A small scanner hangs upside down ahead of a mobile robot's nose, and this part holds it there, indoors and on dry paving. Take the nose's top front edge as datum: below it the sheet-steel face is vertical, with an M4 screw 10 mm down in the middle, and behind it the body slopes up at 28° with two M4 screws 22 mm up the slope and 20 mm to each side; the scanner is 72 mm square, weighs 190 g, has four M3 threads on a 41 mm square centred 57 mm ahead, seats 25 mm down, and sends its lead up behind it. Somebody will lean on the outer end with 100 N, and the yearly need is 100.

The part has to fit two faces at an odd angle and carry a shelf with ribs. At 100 a year I print it in PA12, in one piece and without a tool, rather than fold and weld it.

An 8 mm web lies on the nose and an 8 mm tongue runs 49 mm up the slope, so the three screws hold it in two directions. The shelf is 84 mm wide, 5 mm thick and reaches 95 mm ahead, which covers the scanner. Two 12 mm gussets at its edges tie it to the web. Between them a 13 mm gap lets the lead and its plug through, and the gussets bridge that gap.

The weakest section is at the gussets' toes, 26 mm out: 100 N × 69 mm on 84 × 5² / 6 = 350 mm³ gives 20 MPa, under half of what PA12 bears. It is printed lying on its side, so that the layers follow the profile and the bending doesn't pull them apart.

The part in CadQuery (millimetres):

```python
"""Lidar bracket. Shelf, web with two gussets, and a tongue on the nose's slope. The origin is on the nose's top edge."""

import math
import cadquery as cq

TOP_Z = 273
SLOPE = 28
NOSE_X = -356
FALL = math.tan(math.radians(SLOPE))
RIDGE_X = -221
NOSE_Z = TOP_Z - (RIDGE_X - NOSE_X) * FALL
LIDAR_PITCH = 41
SHELF_W, SHELF_L, SHELF_T, SHELF_Z, SHELF_WEB_T, SHELF_TONGUE, GUSSET_T, GUSSET_L = 84, 95, 5, 181, 8, 49, 12, 26
LIDAR_X = NOSE_X - 57
SHELF_BOLT_S, SHELF_BOLT_Y, SHELF_WEB_BOLT_Z = 22, 20, 191
SHELF_GAP = 13
CLEAR = {3: 3.4, 4: 4.5, 5: 5.5, 6: 6.6, 8: 9}
SIDES = (-1, 1)


def polar(radius, angle):
    return radius * math.cos(math.radians(angle)), radius * math.sin(math.radians(angle))


FRONT_SLOPE = cq.Plane(origin=(0, 0, 0), xDir=(1, 0, FALL), normal=(-FALL, 0, 1))

top, web = SHELF_Z - NOSE_Z, -SHELF_WEB_T
tip, normal = polar(SHELF_TONGUE, SLOPE), polar(SHELF_WEB_T, 90 + SLOPE)
knee = (web, SHELF_WEB_T * math.tan(math.radians(45 - SLOPE / 2)))

bracket = (
    cq.Workplane("XZ")
    .polyline([
        (0, 0),
        tip,
        (tip[0] + normal[0], tip[1] + normal[1]),
        knee,
        (web, top),
        (-SHELF_L, top),
        (-SHELF_L, top - SHELF_T),
        (0, top - SHELF_T),
    ])
    .close()
    .extrude(SHELF_W / 2, both=True)
)

for s in SIDES:
    gusset = (
        cq.Workplane("XZ", origin=(0, s * (SHELF_W - GUSSET_T) / 2, 0))
        .polyline([knee, (-GUSSET_L, top), (web, top)])
        .close()
        .extrude(GUSSET_T / 2, both=True)
    )
    bracket = bracket.union(gusset)

lidar_holes = (
    cq.Workplane("XY", origin=(LIDAR_X - NOSE_X, 0, top))
    .rarray(LIDAR_PITCH, LIDAR_PITCH, 2, 2)
    .circle(CLEAR[3] / 2)
    .extrude(-SHELF_T)
)
gap = (
    cq.Workplane("XY", origin=(web - SHELF_GAP / 2, 0, top))
    .rect(SHELF_GAP, SHELF_W - 2 * GUSSET_T)
    .extrude(-SHELF_T)
)
web_hole = (
    cq.Workplane("YZ", origin=(0, 0, SHELF_WEB_BOLT_Z - NOSE_Z))
    .circle(CLEAR[4] / 2)
    .extrude(-SHELF_WEB_T)
)
tongue_holes = (
    cq.Workplane(FRONT_SLOPE)
    .pushPoints([(SHELF_BOLT_S, s * SHELF_BOLT_Y) for s in SIDES])
    .circle(CLEAR[4] / 2)
    .extrude(SHELF_WEB_T)
)

result = bracket.cut(lidar_holes).cut(gap).cut(web_hole).cut(tongue_holes)
```
